An outdoor robot runs on 4.00-8 tyres with inner tubes, on a rim that splits so that tyres can be changed by hand. This part closes the rim's outer side and joins the wheel to its hub.
1. The rim's end face is flat, from 180 to 203 mm diameter, with six M6 threads on a 192 mm circle.
2. The tyre's bead sits on the 203 mm diameter and needs a lip at least 10 mm high.
3. At 2 bar the bead pushes outward on that lip with about 8 kN.
4. The hub has a 108 mm spigot and four M8 screws on a 130 mm circle.
5. The valve points outward at a radius of 80 mm, midway between two of the M6 threads; an 18 mm pump head must reach it.
6. Braking torque is 88 N m.
7. It meets water, grit and road salt. 160 a year.

Lip, web and hub flange can all lie in one plane, so a flat disc does the work of a turned wheel half. It is laser cut from 6 mm 6061-T6, countersunk, rounded at its edge and engraved. It stays bare, so road salt will pit its surface a little.

Its 226 mm diameter gives the bead a lip of 11.5 mm. The tyre's wall bends outward over the lip, and a square edge can cut it there, so the edge on the tyre's side is rounded to 1.5 mm. That leaves 10 mm of the lip flat. The air's 8 kN acts about 11 mm outside the M6 screws. With the countersinks taken off the circle, 8000 × 11 / (523 × 6² / 6) gives 28 MPa, and each screw's share is 1.3 kN before prying. If these screws are undone with the tyre still full, the 8 kN can throw the disc off at whoever kneels before it. A plain disc would give no warning, so "LET THE AIR OUT FIRST" is engraved in the outer face between two of these screws, 7 mm high and 0.3 mm deep. Even a disc 0.3 mm thinner all over would see only 8000 × 11 / (523 × 5.7² / 6) = 31 MPa.

The bore of 108.3 mm centres the disc on the spigot with 0.15 mm of play a side. Four 9 mm holes take the M8 screws, which see 88 / 0.065 / 4 = 340 N each from braking. The 22 mm valve hole lies at 30°, midway between two rim screws and clear of their countersinks.

CAD program (CadQuery, mm):

```python
"""Wheel disc."""

import math
import cadquery as cq

CLEAR = {3: 3.4, 4: 4.5, 5: 5.5, 6: 6.6, 8: 9, 10: 11}
RIM_LIP_R = 113
DISC_T = 6
RIM_SCREW_R = 96
HUB_SCREW_R = 65
VALVE_R = 80
VALVE_TURN = 30
VALVE_HOLE = 22
LIP_ROUND = 1.5  # the tyre's wall bends over this edge
WARNING = [("LET THE AIR", 98), ("OUT FIRST", 88)]  # each line and its height above the disc's centre
ENGRAVED = 0.3
STROKES = {  # letters on a grid 2 wide and 4 high, so that no font is needed
    " ": [],
    "A": [[(0, 0), (0, 4), (2, 4), (2, 0)], [(0, 2), (2, 2)]],
    "E": [[(2, 4), (0, 4), (0, 0), (2, 0)], [(0, 2), (2, 2)]],
    "F": [[(0, 0), (0, 4), (2, 4)], [(0, 2), (2, 2)]],
    "H": [[(0, 0), (0, 4)], [(2, 0), (2, 4)], [(0, 2), (2, 2)]],
    "I": [[(1, 0), (1, 4)]],
    "L": [[(0, 4), (0, 0), (2, 0)]],
    "O": [[(0, 0), (0, 4), (2, 4), (2, 0), (0, 0)]],
    "R": [[(0, 0), (0, 4), (2, 4), (2, 2), (0, 2)], [(1, 1.8), (2, 0)]],
    "S": [[(2, 4), (0, 4), (0, 2), (2, 2), (2, 0), (0, 0)]],
    "T": [[(0, 4), (2, 4)], [(1, 0), (1, 4)]],
    "U": [[(0, 4), (0, 0), (2, 0), (2, 4)]],
}


def engraving(text, y):
    """A centred line of letters in the outer face: strokes 1 wide, letters 7 high and 5 apart."""
    start, tools = 1 - 2.5 * len(text), []
    for k, letter in enumerate(text):
        for line in STROKES[letter]:
            spots = [(start + 5 * k + 1.5 * u, y + 1.5 * v) for u, v in line]
            for (ax, ay), (bx, by) in zip(spots, spots[1:]):
                stroke = (
                    cq.Workplane("XY", origin=((ax + bx) / 2, (ay + by) / 2, DISC_T - ENGRAVED))
                    .transformed(rotate=(0, 0, math.degrees(math.atan2(by - ay, bx - ax))))
                    .rect(math.hypot(bx - ax, by - ay) + 1, 1)
                    .extrude(1)
                )
                tools.append(stroke.val())
    return cq.Workplane("XY").newObject(tools)


disc = (
    cq.Workplane("XY")
    .circle(RIM_LIP_R)
    .extrude(DISC_T)
    .faces("<Z")
    .edges()
    .fillet(LIP_ROUND)  # the tyre's side
    .faces(">Z")
    .workplane(origin=(0, 0, DISC_T))
    .hole(108.3)
    .polarArray(HUB_SCREW_R, 0, 360, 4)
    .hole(CLEAR[8])
    .polarArray(VALVE_R, VALVE_TURN, 360, 1)
    .hole(VALVE_HOLE)
    .polarArray(RIM_SCREW_R, 0, 360, 6)
    .cskHole(CLEAR[6], round(2.24 * 6, 2), 90)  # countersunk for ISO 10642
)
for text, y in WARNING:  # between two rim screws
    disc = disc.cut(engraving(text, y))

result = disc
```
